- Carries a cooling fan inside a motor's air duct, on the shaft line. Datum: fan axis and the face toward the fan.
- Fan: 1.14 kg, foot 72 mm across, four M4 screws on 58 mm at 45°. Its 175 mm impeller turns 9 mm from the face.
- Supports: four M5 standoffs, 8 mm across flats, at (±82, ±50).
- Air leaves the impeller's rim and must flow past this part, in a duct 210 mm wide inside, whose fins reach in to 93 mm from the axis.
- The fan's 5 mm lead carries 230 V. It leaves the foot sideways, on the impeller's side, and has to reach a plug on the other side. The plug is 16 mm thick, 80 mm long, and lies level 67 mm below the axis.
- Loose cable lies on the plug's side and must never touch the impeller.
- Open to oily air. 3,000 a year.

The part has to be a guard as well as a bracket. A 176 mm disc covers the whole back of the impeller, so the cable behind it cannot reach the blades. Outside the disc only four arms, 15 mm wide, run to the standoffs, and the air passes between them. A full square plate would shut the duct.

It is laser cut from 2.66 mm galvanised sheet and stays flat, with no tool to pay for. The zinc serves as its finish.

The lead is tied down close to the face through two 3.5 mm holes, within the 9 mm gap, and then passes through a rounded 10 × 22 mm slot. Four more such holes hold the plug with two ties, 40 mm apart. Corners where the arms meet the disc have a 5 mm radius.

The laser leaves square edges, and the 230 V lead bends over one edge of the slot: left square, it could chafe through the sheath. So the edges of the slot and of the six tie holes are rounded to 0.5 mm on both faces, and cut neither the lead nor the ties. A stock corner-rounding cutter does this after the laser, from each side in turn. It bares only a narrow rim of steel, next to cut edges that are bare already.

The model, in CadQuery:

```python
"""Fan plate. z = 0 is the face on the plug's side; the face toward the fan is at z = 2.66. y points up."""

import math
import cadquery as cq

METRIC = {3: (0.5, 3.4, 5.5, 2.5), 4: (0.7, 4.5, 7, 3), 5: (0.8, 5.5, 8.5, 4), 6: (1, 6.6, 10, 5), 8: (1.25, 9, 13, 6), 12: (1.75, 13.5, 18, 10)}
STANDOFF_U = 82
STANDOFF_V = 50
FAN_PLATE_T, FAN_PLATE_D, FAN_ARM_W, FAN_PCD = 2.66, 176, 15, 58  # the plate covers the back of the impeller, and keeps the cable from it
CONNECTOR_V = -67
CONNECTOR_D = 16
CONNECTOR_TIE_U = 20
FAN_LEAD_U, LEAD_TIE_V, LEAD_SLOT_V, LEAD_SLOT = 56, -17, -34, (10, 22, 3)  # the fan's own lead is tied down, and passes through the plate
CABLE_TIE_T = 1
CABLE_TIE_HOLE = 3.5
CABLE_EDGE_R = 0.5  # on both faces, wherever the lead or a tie passes through
FAN_CABLE_D = 5


def polar(r, degrees):
    return r * math.cos(math.radians(degrees)), r * math.sin(math.radians(degrees))


FAN_SCREWS = [polar(FAN_PCD / 2, 45 + 90 * k) for k in range(4)]
STANDOFFS = [(a * STANDOFF_U, b * STANDOFF_V) for a in (1, -1) for b in (1, -1)]
LEAD_ROOM = FAN_CABLE_D + 0.2
CABLE_TIE_HOLES = [*[(FAN_LEAD_U + side * (LEAD_ROOM + CABLE_TIE_T) / 2, LEAD_TIE_V) for side in (1, -1)],
                   *[(end * CONNECTOR_TIE_U, CONNECTOR_V + side * (CONNECTOR_D + CABLE_TIE_T) / 2) for end in (1, -1) for side in (1, -1)]]

plate = cq.Workplane("XY").circle(FAN_PLATE_D / 2).extrude(FAN_PLATE_T)
for side in (1, -1):
    arm = (
        cq.Workplane("XY")
        .slot2D(2 * math.hypot(STANDOFF_U, STANDOFF_V) + FAN_ARM_W, FAN_ARM_W, side * math.degrees(math.atan2(STANDOFF_V, STANDOFF_U)))
        .extrude(FAN_PLATE_T)
    )
    plate = plate.union(arm)
plate = (
    plate.edges("|Z")
    .filter(lambda e: abs(math.hypot(e.Center().x, e.Center().y) - FAN_PLATE_D / 2) < 1e-3 and abs(e.Center().y) > 1)
    .fillet(5)
)

lead_slot = (
    cq.Workplane("XY")
    .box(LEAD_SLOT[0], LEAD_SLOT[1], FAN_PLATE_T, centered=(True, True, False))
    .edges("|Z")
    .fillet(LEAD_SLOT[2])
    .translate((FAN_LEAD_U, LEAD_SLOT_V, 0))
)
plate = (
    plate.cut(lead_slot)
    .cut(cq.Workplane("XY").pushPoints(CABLE_TIE_HOLES).circle(CABLE_TIE_HOLE / 2).extrude(FAN_PLATE_T))
    .cut(cq.Workplane("XY").pushPoints(STANDOFFS).circle(METRIC[5][1] / 2).extrude(FAN_PLATE_T))
    .cut(cq.Workplane("XY").pushPoints(FAN_SCREWS).circle(METRIC[4][1] / 2).extrude(FAN_PLATE_T))
)

passages = [(FAN_LEAD_U, LEAD_SLOT_V, LEAD_SLOT[1] / 2), *[(u, v, CABLE_TIE_HOLE / 2) for u, v in CABLE_TIE_HOLES]]  # place, reach
result = (
    plate.faces("|Z")
    .edges()
    .filter(lambda e: any(math.dist((u, v), (e.Center().x, e.Center().y)) < reach + 0.1 for u, v, reach in passages))
    .fillet(CABLE_EDGE_R)
)
```
